Two of these parts guide each bumper of a self-driving cart as it is pushed in by 140 mm. From the bumper plate's inner face, at rest, polymer bearings of 16.3 mm bore sit at 216 and 436 mm; a 12 mm wide collar rests against the inner bearing at 441 mm and holds the bumper out, a 5 mm cross pin must meet that bearing's front flange, at 434.5 mm, at full stroke, and a return spring of 20.4 mm inside diameter surrounds the part ahead of the bearings. An off-centre push at full stroke puts 22 N m on it at the outer bearing and 210 N along it; it gets wet with spray, and 800 are needed a year.

Polished 304 tube of 16 x 2 mm can be used as bought: it slides in the bearings without any machining and does not rust where paint would wear off. Each rod is sawn to length and drilled once in a jig.

The bending stress is 22,000 / 275 = 80 MPa. A 1 mm wall would see about 132 MPa.

The pin's hole is 292 mm from the plate: 434.5 less the 140 mm stroke and half the pin. At full stroke it has moved up to the inner bearing, where little bending is left, so the hole does not govern the strength.

A length of 456 mm carries the rod 3 mm past the collar. The plain end is welded to the bumper plate.

The part in CadQuery (millimetres):

```python
"""Bumper rod. z = 0 is welded to the bumper plate."""

import cadquery as cq

HEAVY = 4
BUMPER_REACH = 210
BUMPER_STROKE = 140
PUSH_D = 16
PUSH_WALL = 2
EYE_AT = (6, 226)
CLIP_FLANGE = 1.5
CLIP_BARB = 1
PUSH_COLLAR = 12
PUSH_COLLAR_AT = EYE_AT[1] + HEAVY + CLIP_BARB
STOP_PIN_D = 5
STOP_PIN_AT, PUSH_LENGTH = EYE_AT[1] - CLIP_FLANGE - BUMPER_STROKE - STOP_PIN_D / 2, BUMPER_REACH + PUSH_COLLAR_AT + PUSH_COLLAR + 3


def tube(d, wall, length):
    return cq.Workplane("XY").circle(d / 2).circle(d / 2 - wall).extrude(length)


bore = (
    cq.Workplane("YZ", origin=(-PUSH_D, 0, BUMPER_REACH + STOP_PIN_AT))
    .circle(STOP_PIN_D / 2)
    .extrude(2 * PUSH_D)
)

result = tube(PUSH_D, PUSH_WALL, PUSH_LENGTH).cut(bore)
```
